- Job: close the back of a tower speaker, hold its battery and feet, and let one hand carry it.
- Datum: x from centreline, y back from the crown of the grille (the cabinet's foremost face is at y-4), z above floor; mm.
- Front shell: seam y32, outline 173×403 from z17, corners R27, rebate 1.3 wide and 3.2 deep; eight Ø7 bosses, faces y52, at x±61, z75/165/255/345, for 3.5 mm screws.
- Loudspeakers reach back to y81.
- Feet: four, Ø15, 10 high, soles at z0, x±58, y43/177.
- Cell: Ø18.6×69, lying across, centre y184, z56; strap face y173.35, screws z40/72.
- Grip lip: plate 126×27×2.4, centre z386, flush at y200; bosses Ø7, 11.5 long, x±55. Four fingers, 85 wide, reach in below it and curl up behind.
- Three 1.7 mm leads run down x44; a 1.2 mm aerial runs down x-44 to a tag screw at z95, y183.6.
- Lifting load: 75 N. Only one mould slide is allowed.
- 60,000 a year.

A deep tub in ABS with 2.4 mm walls, fed by a sprue in the back. Two degrees of draft let it leave the mould, but tilt the underside by 5.9 mm over 168 mm. Two hollow, ribbed runners make up the difference and give each foot a level boss at z 10. They take the one slide.

The 88 x 50 mm carrying recess is 38 mm deep and widens outward. It has no undercut, because the lip is a separate piece in a bed in the back. The lift goes into the recess's roof.

Screw towers reach forward to y 52, with a 2 mm floor and a 12 mm bore there for the screwdriver. Gussets tie them to the side walls. Five 10 mm ribs stiffen the back. Their notches hold the battery leads on one side and pinch the aerial on the other. Saddles and two end walls locate the cell. A 1.1 mm lip, 3 mm long, steps the seam against air leaks.

CAD program (CadQuery, mm):

```python
"""Rear shell."""

import math
import cadquery as cq

WIDTH, TOP, BOTTOM, CORNER = 173, 420, 17, 27
SEAM, DEPTH, BACK_EDGE = 32, 200, 10
WALL, DRAFT, PIN_DRAFT = 2.4, 2, 0.6
LIP = 1.1
LIP_H = 3
SCREW_L = 13
PILOT = 2.8
CLEAR = 3.8
BOSS = 7
SMALL_PILOT = 2.3
CASE_SCREWS = [(x, 75 + 90 * k) for x in (-61, 61) for k in range(4)]
TOWER_Y, TOWER_BORE, TOWER_WALL, TOWER_FLOOR = 52, 12, 1.8, 2
SEAL_T = 2
SEAL_SQUEEZE = 0.65
GATE_ROOM = 0.5  # for the stub of the grip lip's gate, at each end of its bed
CELL_D, CELL_L, CELL_Y, CELL_Z = 18.6, 69, DEPTH - 16, 56  # 18650 with its protection
STRAP_PITCH = 32
STRAP_Y = CELL_Y - CELL_D / 2 - SEAL_T + SEAL_SQUEEZE
STRAP_SCREWS = [(0, CELL_Z + k * STRAP_PITCH / 2) for k in (-1, 1)]
CELL_LEAD_X, CELL_LEAD_D, RIB_ZS = 44, 1.7, range(120, 301, 45)  # leads of 0.5 mm2
AERIAL_X, AERIAL_D, AERIAL_NOTCH = -44, 1.2, 4  # the FM aerial runs down the back, far from the drivers and from the cell's leads
TAG_Y, TAG_Z = DEPTH - WALL - SCREW_L - 1, 95  # the boss for its tag
GRIP_W, GRIP_H, GRIP_DEEP, GRIP_Z = 88, 50, 38, 370
HOOK_H = 20
HOOK_DEEP = 7
HOOK_SCREW_X = 55
HOOK_BOSS = 11.5
HOOK_Y, HOOK_PLATE = DEPTH - WALL, (2 * HOOK_SCREW_X + 16, HOOK_H + 7)  # its plate lies flush in the back
HOOK_BED = (HOOK_PLATE[0] + 0.4 + 2 * GATE_ROOM, HOOK_PLATE[1] + 0.4)  # with room for the stub of its gate at either end
HOOK_Z = GRIP_Z + GRIP_H / 2 + (GRIP_DEEP - WALL - HOOK_DEEP) * math.tan(math.radians(DRAFT)) - HOOK_H / 2
HOOK_SCREWS = [(i * HOOK_SCREW_X, HOOK_Z) for i in (-1, 1)]
FOOT_XS = (-58, 58)
FOOT_YS = (43, DEPTH - 23)
FOOT_H = 10
RUNNER_W, RUNNER_T, RUNNER_RIB, RUNNER_Z, RUNNER_TOP = 20, 1.7, 1.3, 2.5, BOTTOM + 9
RIB_T, RIB_H, GUSSET_H = 1.5, 10, 40


def at(y):
    """The upright plane at that depth; it faces the front."""
    return cq.Workplane("XZ", origin=(0, y, 0))


def blocks(places, width, height, length, taper, radius=0):
    """A rectangular block at each place, narrowing along its length by the taper."""
    less = abs(length) * math.tan(math.radians(taper))
    near = cq.Sketch().rect(width, height)
    far = cq.Sketch().rect(width - 2 * less, height - 2 * less)
    if radius:
        near = near.vertices().fillet(radius)
        far = far.vertices().fillet(radius - less)
    far = far.moved(cq.Location(cq.Vector(0, 0, length)))
    block = cq.Workplane("XY").placeSketch(near, far).loft(ruled=True).val()
    return places.union(places.eachpoint(lambda loc: block.moved(loc), True))


def cones(places, radius, length, taper):
    """A round pin at each place, narrowing along its length by the taper."""
    less = abs(length) * math.tan(math.radians(taper))
    cone = cq.Solid.makeCone(
        radius, radius - less, abs(length), cq.Vector(0, 0, 0), cq.Vector(0, 0, math.copysign(1, length))
    )
    return places.union(places.eachpoint(lambda loc: cone.moved(loc), True))


def bosses(places, length):
    """A screw boss with its pilot hole at each place."""
    return cones(places, BOSS / 2, length, -PIN_DRAFT).cut(cones(places, PILOT / 2 + 0.05, length, PIN_DRAFT))


def outline(inset, length, taper):
    """The outline of the case, drawn out from the seam."""
    return blocks(
        at(SEAM).pushPoints([(0, (TOP + BOTTOM) / 2)]),
        WIDTH - 2 * inset,
        TOP - BOTTOM - 2 * inset,
        length,
        taper,
        CORNER - inset,
    )


def rear_form(inset):
    """The rear shell as a solid, or with an inset the room inside it."""
    form = outline(inset, SEAM - DEPTH + inset, DRAFT)
    form = form.faces(">Y").edges().fillet(BACK_EDGE - inset)
    grip_y = DEPTH - GRIP_DEEP - inset
    form = form.cut(  # carrying recess
        blocks(
            at(grip_y).pushPoints([(0, GRIP_Z)]),
            GRIP_W + 2 * inset,
            GRIP_H + 2 * inset,
            -GRIP_DEEP - inset,
            -DRAFT,
            10 + inset,
        )
    )
    form = form.faces(cq.selectors.NearestToPointSelector((0, grip_y, GRIP_Z))).edges().fillet(3 + inset)
    mouth = form.faces(">Y").val().innerWires()[0].Edges()
    form = form.newObject(mouth).fillet(3.5 - inset)
    grow, floor = TOWER_WALL * inset / WALL, TOWER_Y + TOWER_FLOOR * (1 - inset / WALL)
    form = form.cut(  # screw towers
        cones(at(floor).pushPoints(CASE_SCREWS), TOWER_BORE / 2 + grow, floor - DEPTH, -1)
    )
    form = form.cut(  # a bed for the grip's lip, and wells for its bosses
        blocks(
            at(HOOK_Y - inset).pushPoints([(0, HOOK_Z)]),
            HOOK_BED[0] + 2 * inset,
            HOOK_BED[1] + 2 * inset,
            -WALL - inset,
            -DRAFT,
            6.2 + inset,
        )
    )
    return form.cut(
        cones(at(HOOK_Y - HOOK_BOSS - inset).pushPoints(HOOK_SCREWS), BOSS / 2 + 0.4 + grow, -HOOK_BOSS, -1)
    )


def rear_outside():
    """The rear form on two hollow, ribbed runners, in whose ends the rubber feet are sunk."""
    front, rear = FOOT_YS
    height = RUNNER_TOP - RUNNER_Z
    grow = height * math.tan(math.radians(PIN_DRAFT))

    def slot(width, top_width):
        return (
            cq.Workplane("XY", origin=(0, 0, RUNNER_Z))
            .slot2D(rear - front + width, width, 90)
            .workplane(offset=height)
            .slot2D(rear - front + top_width, top_width, 90)
            .loft(ruled=True)
        )

    inner = RUNNER_W - 2 * RUNNER_T
    runner = slot(RUNNER_W, RUNNER_W + 2 * grow).cut(slot(inner, inner - 2 * grow))
    webs = cq.Workplane("XY", origin=(0, 0, RUNNER_Z + 0.5)).rarray(1, (rear - front) / 5, 1, 4)
    runner = runner.union(blocks(webs, RUNNER_W - RUNNER_T, RUNNER_RIB, height - 0.5, -PIN_DRAFT))
    # each foot bears on a boss and its webs
    feet = cq.Workplane("XY", origin=(0, 0, FOOT_H)).rarray(1, rear - front, 1, 2)
    foot_l = RUNNER_TOP - FOOT_H
    runner = (
        runner.union(blocks(feet, RUNNER_W - RUNNER_T, RUNNER_RIB, foot_l, -PIN_DRAFT))
        .union(blocks(feet, RUNNER_RIB, RUNNER_W - RUNNER_T, foot_l, -PIN_DRAFT))
        .union(cones(feet, BOSS / 2, foot_l, -PIN_DRAFT))
        .cut(cones(feet, SMALL_PILOT / 2 + 0.05, foot_l, PIN_DRAFT))
    )
    form = rear_form(0)
    for x in FOOT_XS:
        form = form.union(runner.translate((x, (front + rear) / 2, 0)))
    return form


floor = DEPTH - WALL
room = rear_form(WALL)

# ribs across the back
ribs = blocks(at(floor).pushPoints([(0, z) for z in RIB_ZS]), WIDTH, RIB_T, RIB_H, PIN_DRAFT)
# notches that hold the cell's three leads
ribs = ribs.cut(
    blocks(
        at(floor - RIB_H).pushPoints([(CELL_LEAD_X, z) for z in RIB_ZS]),
        CELL_LEAD_D + 0.1,
        2 * RIB_T,
        -4 * CELL_LEAD_D,
        PIN_DRAFT,
    )
)
# tapered notches that pinch the aerial
ribs = ribs.cut(
    blocks(
        at(floor - RIB_H).pushPoints([(AERIAL_X, z) for z in RIB_ZS]),
        AERIAL_D + 0.1,
        2 * RIB_T,
        -AERIAL_NOTCH,
        DRAFT,
    )
)
# a boss for its tag
ribs = ribs.union(bosses(at(TAG_Y).pushPoints([(AERIAL_X, TAG_Z)]), TAG_Y - floor))
# gussets from the towers to the sides
ribs = ribs.union(
    blocks(
        at(floor).pushPoints([(math.copysign(abs(x) + 15, x), z) for x, z in CASE_SCREWS]),
        20,
        RIB_T + 0.3,
        GUSSET_H,
        PIN_DRAFT,
    )
)
# five saddles and two end walls for the cell, on a spine
saddles = [(k * (CELL_L + RIB_T + 1) / 6, CELL_Z) for k in range(-3, 4)]
saddle_h = floor - CELL_Y - 1
ribs = ribs.union(blocks(at(floor).pushPoints(saddles), RIB_T, STRAP_PITCH - 4, saddle_h, PIN_DRAFT))
ribs = ribs.union(blocks(at(floor).pushPoints([(0, CELL_Z)]), CELL_L + 20, RIB_T, saddle_h, PIN_DRAFT))
ribs = ribs.cut(
    cq.Workplane("YZ", origin=(0, CELL_Y - 0.1, CELL_Z))
    .circle(CELL_D / 2 + 0.1)
    .extrude((CELL_L + 0.8) / 2, both=True)
)
# bosses for its strap
ribs = ribs.union(bosses(at(STRAP_Y).pushPoints(STRAP_SCREWS), STRAP_Y - floor))

shell = rear_outside().cut(room.cut(ribs))
# lip
shell = shell.union(outline(WALL - LIP, LIP_H, DRAFT).cut(outline(WALL, LIP_H, -DRAFT)))
shell = shell.cut(at(TOWER_Y).pushPoints(CASE_SCREWS).circle(CLEAR / 2).extrude(-TOWER_FLOOR))
shell = shell.cut(at(HOOK_Y - HOOK_BOSS).pushPoints(HOOK_SCREWS).circle(CLEAR / 2).extrude(WALL))

result = shell
```
